- Guides and carries one side of a drop-in battery on a spraying drone. There is one on each side; 40,000 a year.
- Datum: the point on the inner face of a hollow side beam midway between two 4.5 mm holes, which lie 22 mm above and below it. The beam is 24 mm thick. M4 x 35 screws come through it from its outer face, and their lock nuts, 5 mm high, sit on the guide.
- The battery's flank stands 26 mm from the beam. A rib on it, 24.6 mm wide, reaches 13 mm toward the beam, and its foot comes to rest 33 mm below the datum.
- A sprung catch on the flank, 18 mm wide and 2 mm proud, must snap under the support. Its top is 2.75 mm below the rib's foot.
- The battery weighs 6.6 kg. A hard landing at three times weight puts 97 N on each side.
- The operator lowers it from above, often without seeing the rib.
- Rain, dust and farm chemicals.

The rib needs a slot that finds it, stops it and gives the catch an edge. I make a U-shaped channel on a 48 by 88 mm plate, 3 mm thick. The slot is 25 mm wide at its root, 0.4 mm more than the rib, and flares to 34 mm over the top 13 mm so that the battery can be lowered blind.

The channel's floor carries the rib. It is 3 mm thick at the plate and 2.5 mm at its free edge. It ends 0.4 mm short of the battery's flank, so the catch hooks about 1.6 mm under its edge. The side walls are as thick and stand edge-on to the load: 97 N at about 16 mm from the plate gives less than 1 MPa. The floor works harder, as it bends over the 25 mm between the walls. If only the 12.6 mm under the rib take the load, at a mean thickness of 2.6 mm, the stress is (97 × 25 / 8) / (12.6 × 2.6² / 6) = 21 MPa. Damp glass-filled nylon stands about 100 MPa.

Glass-filled nylon suits the wear of daily battery changes. Everything rises from the plate in one direction with at least 0.6 degrees of draft, so the mould needs no slides. The two screw holes lie inside the channel, where nuts and screw ends stay clear of the rib.

CAD program (OpenSCAD, mm):

```openscad
// Battery guide. The origin is the datum; y points up, and z from the beam toward the battery.

$fn = 96;
eps = 0.01;

BEAM_X = 156;
BEAM_BOLT = 22;
BATTERY = [-130, 130, 63, 192];

function unit(v) = v / norm(v);

// A symmetric outline from its +x half.
function whole(half) = concat(
    half,
    [for (k = [len(half) - 1 : -1 : 0]) [-half[k][0], half[k][1], half[k][2]]]
);

function rect(x0, x1, y0, y1, r) = [[x0, y0, r], [x1, y0, r], [x1, y1, r], [x0, y1, r]];

// Points around counterclockwise corners (x, y, radius), moved outward by grow.
function outline(points, grow = 0) = let (n = len(points)) [
    for (k = [0 : n - 1])
        let (
            p = [for (i = [k + n - 1, k, k + 1]) [points[i % n][0], points[i % n][1]]],
            a = unit(p[1] - p[0]),
            b = unit(p[2] - p[1]),
            turn = atan2(cross(a, b), a * b),
            side = sign(turn),
            heading = atan2(a[1], a[0]),
            corner = p[1] + [a[1] + b[1], -a[0] - b[0]] * grow / (1 + a * b),
            radius = max(points[k][2] + grow * side, 0.3),
            centre = corner - a * radius * tan(abs(turn) / 2) + [-a[1], a[0]] * side * radius,
            steps = ceil($fn * abs(turn) / 360)
        )
        for (i = [0 : steps])
            let (t = heading + turn * i / steps)
            centre + side * radius * [sin(t), -cos(t)]
];

// A drafted extrusion that narrows from z0 to z1.
module pad(points, z0, z1, draft = 1) {
    low = outline(points);
    high = outline(points, -(z1 - z0) * tan(draft));
    n = len(low);
    polyhedron(
        points = concat(
            [for (p = low) [p[0], p[1], z0]],
            [for (p = high) [p[0], p[1], z1]]
        ),
        faces = concat(
            [[for (i = [0 : n - 1]) i]],
            [[for (i = [n - 1 : -1 : 0]) n + i]],
            [for (i = [0 : n - 1]) [i, n + i, n + (i + 1) % n]],
            [for (i = [0 : n - 1]) [i, n + (i + 1) % n, (i + 1) % n]]
        ),
        convexity = 6
    );
}

// A round through hole, d across at z0, that widens toward z1.
module bolt_hole(d, z0, z1, draft = 1) {
    translate([0, 0, z0 - eps])
        cylinder(
            h = z1 - z0 + 2 * eps,
            r1 = d / 2 - eps * tan(draft),
            r2 = d / 2 + (z1 - z0 + eps) * tan(draft)
        );
}

difference() {
    union() {
        pad(rect(-24, 24, -40, 48, 5), 0, 3);
        pad(
            whole([[15.5, -36, 3], [15.5, 32, 4], [20, 45, 1], [17, 45, 1], [12.5, 32, 4], [12.5, -33, 1]]),
            2, BEAM_X - BATTERY[1] - 0.4, draft = 0.6
        );
    }
    for (y = [-BEAM_BOLT, BEAM_BOLT])
        translate([0, y, 0])
            bolt_hole(4.5, 0, 3);
}
```
